A hobby servo's middle reduction gear runs free on the output's own Ø1.4 brass shaft, and also carries any downward push on the output. Datum: shaft axis and the gear's lowest plane, z = 0, mm.

- Input pinion at x = −5.5: 10 teeth, module 0.2, shift 0.55, tip Ø2.58, z = −0.2 to 1.3; reduction 4.4:1.
- Output wheel at x = −5.5: 32 teeth, module 0.25, tip Ø8.5, z = 1.35 to 3.45, lowered in from above; reduction 2.91:1.
- All teeth have a 20° pressure angle.
- Below: a fixed boss, at most Ø4, top at z = 0.25, and another wheel's face at z = −0.2.
- Above: a Ø3 foot runs on the gear at z = 3.65 and takes the push of a thumb.
- Housing bore Ø9.7.
- Stall torque 16 mN·m; 830 rpm; grease; humid air.
- Quantity: 200,000 a year.

Forty-four teeth below and eleven above give the two ratios. The upper teeth carry 16.4 / 1.41 = 11.6 N at stall, so they have the coarser module of 0.25 and use nearly all of their mate's 2.1 mm face. PA6 is moulded in one piece; it is weaker when moist, but the teeth stay below its yield by estimate.

The wheel is 1.15 mm thick, 9.24 mm across, and passes 0.2 mm under the wheel it drives. Shifting the pinion by 0.6 module brings its tip to 3.48 mm and leaves a rim of 0.49 mm round the 1.44 mm bore.

The total height is 3.6 mm. The pinion's flat top supports the output's foot, and the push passes straight down to the boss. That boss stands in a well 6.6 mm across and 0.3 mm deep, with the gate's stub beside it, clear of the running face.

The model, in CadQuery:

```python
"""Second gear."""

import math
import cadquery as cq

DRAFT = 0.6
EDGE_R = 0.1
CENTRES = 5.5
PIN_D = 0.9
BORE_PLAY = 0.04
LEAD_IN = 0.3
STAGES = [(0.2, 9, 46, 0.45, 2.35, 9.4), (0.2, 10, 44, 0.55, 2.58, 9.24), (0.25, 11, 32, 0.6, 3.48, 8.5), (0.35, 7, 23, 0.6, 3.4, 8.96)]
PRESSURE_ANGLE, BACKLASH, ROOT_GAP = 20, 0.1, 0.15  # backlash and root gap in modules
TOOTH_LEAD = 0.2  # the pinions' upper ends are chamfered for the wheel that drops into them
GEAR_FACE = (0.8, 1.15, 2.1)
GEAR_H = (2.3, 3.6, 6.5)
WELL_D, WELL_H = (4.8, 6.6, 5.8), (0.2, 0.3, 0.8)
POT_SHAFT_D = 1.4


def polar(radius, degrees):
    return radius * math.cos(math.radians(degrees)), radius * math.sin(math.radians(degrees))


def involute(angle):
    return math.tan(angle) - angle


def teeth(module, count, shift, tip_d, mate_d, z=0):
    """Involute spur outline with rounded roots that clear the mate's tips; a tooth points along +x."""
    alpha = math.radians(PRESSURE_ANGLE)
    pitch_r, step = module * count / 2, 360 / count
    base_r, tip_r = pitch_r * math.cos(alpha), tip_d / 2
    root_r = CENTRES - mate_d / 2 - ROOT_GAP * module
    thickness = module * (math.pi / 2 + 2 * shift * math.tan(alpha) - BACKLASH / 2)

    def half_angle(radius):
        roll = math.acos(min(base_r / radius, 1))
        return math.degrees(thickness / 2 / pitch_r + involute(alpha) - involute(roll))

    heel_r = root_r + 0.25 * module
    start_r = max(base_r, heel_r)
    flank = [(r, half_angle(r)) for r in (heel_r, start_r + 0.15 * (tip_r - start_r), start_r + 0.55 * (tip_r - start_r), tip_r)]
    outline = cq.Workplane("XY", origin=(0, 0, z)).moveTo(*polar(heel_r, -flank[0][1]))
    for k in range(count):
        rise, fall = ([polar(r, k * step + side * a) for r, a in flank] for side in (-1, 1))
        outline = (
            outline.spline(rise[1:], includeCurrent=True)
            .lineTo(*fall[-1])
            .spline(fall[-2::-1], includeCurrent=True)
            .threePointArc(polar(root_r, (k + 0.5) * step), polar(heel_r, (k + 1) * step - flank[0][1]))
        )
    return outline.close()


def pinion_teeth(stage, z, height):
    module, count, _, shift, tip_d, mate_d = STAGES[stage]
    tip_r, top = tip_d / 2, z + height
    lead = (
        cq.Workplane("XZ")
        .polyline([(tip_r - LEAD_IN, top), (tip_r + LEAD_IN, top - 2 * TOOTH_LEAD), (tip_r + LEAD_IN, top)])
        .close()
        .revolve(360, (0, 0, 0), (0, 1, 0))
    )
    return teeth(module, count, shift, tip_d, mate_d, z).extrude(height).cut(lead)


def wheel_outline(stage):
    """The wheel's shift makes up the common centre distance."""
    module, pinion, count, shift, mate_d, tip_d = STAGES[stage]
    alpha = math.radians(PRESSURE_ANGLE)
    working = math.acos(module * (pinion + count) / 2 * math.cos(alpha) / CENTRES)
    both_shifts = (involute(working) - involute(alpha)) * (pinion + count) / 2 / math.tan(alpha)
    return teeth(module, count, both_shifts - shift, tip_d, mate_d)


def gear_bore(index):
    """Radius; the second gear spins on the potentiometer's shaft, the others on the pin."""
    return ((PIN_D, POT_SHAFT_D, PIN_D)[index] + BORE_PLAY) / 2


def gear_underside(index):
    """The well and the bore's lead-in. A boss of the carrier stands in the well."""
    bore, depth = gear_bore(index), WELL_H[index]
    well = (
        cq.Workplane("XY")
        .circle(WELL_D[index] / 2)
        .extrude(depth, taper=DRAFT)
        .faces(">Z")
        .edges()
        .fillet(EDGE_R)
    )
    lead_in = cq.Solid.makeCone(bore + LEAD_IN, bore, LEAD_IN, pnt=cq.Vector(0, 0, depth))
    return well.union(cq.Workplane(obj=lead_in))


index = 1

result = (
    wheel_outline(index)
    .extrude(GEAR_FACE[index])
    .union(pinion_teeth(index + 1, GEAR_FACE[index], GEAR_H[index] - GEAR_FACE[index]))
    .cut(cq.Workplane("XY").circle(gear_bore(index)).extrude(GEAR_H[index]))
    .cut(gear_underside(index))
)
```
